Chocolate leaves a tank through a hand valve and has to be turned down into a tub.

Datum: centre of the valve's outlet face, 430 mm above the floor, with its axis level and pointing away from the tank.

- The valve ends in a plain weld end for tube of 33.7 × 1.6 mm.
- Tubs are 300 mm high and stand on the floor.
- The tank's wall is 165 mm behind the datum.
- Lumps of 25 mm must pass.
- The spout comes off with the valve and is washed by hand; food contact.
- It carries only its own weight and the chocolate in it.
- Yearly need: 120.

The valve's weld end settles the tube: 33.7 × 1.6 mm in 304 stainless butts onto it without a step and leaves a 30.5 mm bore, enough for 25 mm lumps.

One mandrel bend turns the flow through 90°. Its radius is 50 mm, about 1.5 diameters, which such tube takes without wrinkling and a brush can follow. A mitred corner would put a weld in the chocolate's way.

Both ends have 24 mm of straight tube, for a square weld at the valve and a mouth that pours straight down. The bending tool needs more to grip, about two diameters or 67 mm, so the tube is bent with longer ends, then sawn back to 24 mm and deburred. The mouth therefore lies 74 mm below the valve's axis, 356 mm above the floor, and clears a tub by 56 mm. Its centre is 239 mm in front of the tank wall, so a tub can stand under it.

The model, in CadQuery:

```python
"""Spout, drawn upside down: its mouth faces up and its valve end faces +x.

The origin is where the two centrelines meet, 74 mm in front of the valve's outlet face.
"""

import cadquery as cq

PIPE_D = 33.7
PIPE_WALL = 1.6
SPOUT_BEND = 50
SPOUT_LEG = 24
d = PIPE_D
wall = PIPE_WALL
radius = SPOUT_BEND
down = SPOUT_LEG
along = SPOUT_LEG

path = (
    cq.Workplane("XZ")
    .moveTo(0, radius + down)
    .lineTo(0, radius)
    .tangentArcPoint((radius, 0), relative=False)
    .lineTo(radius + along, 0)
)

tube = (
    cq.Workplane("XY", origin=(0, 0, radius + down))
    .circle(d / 2)
    .circle(d / 2 - wall)
    .sweep(path)
)

result = tube
```
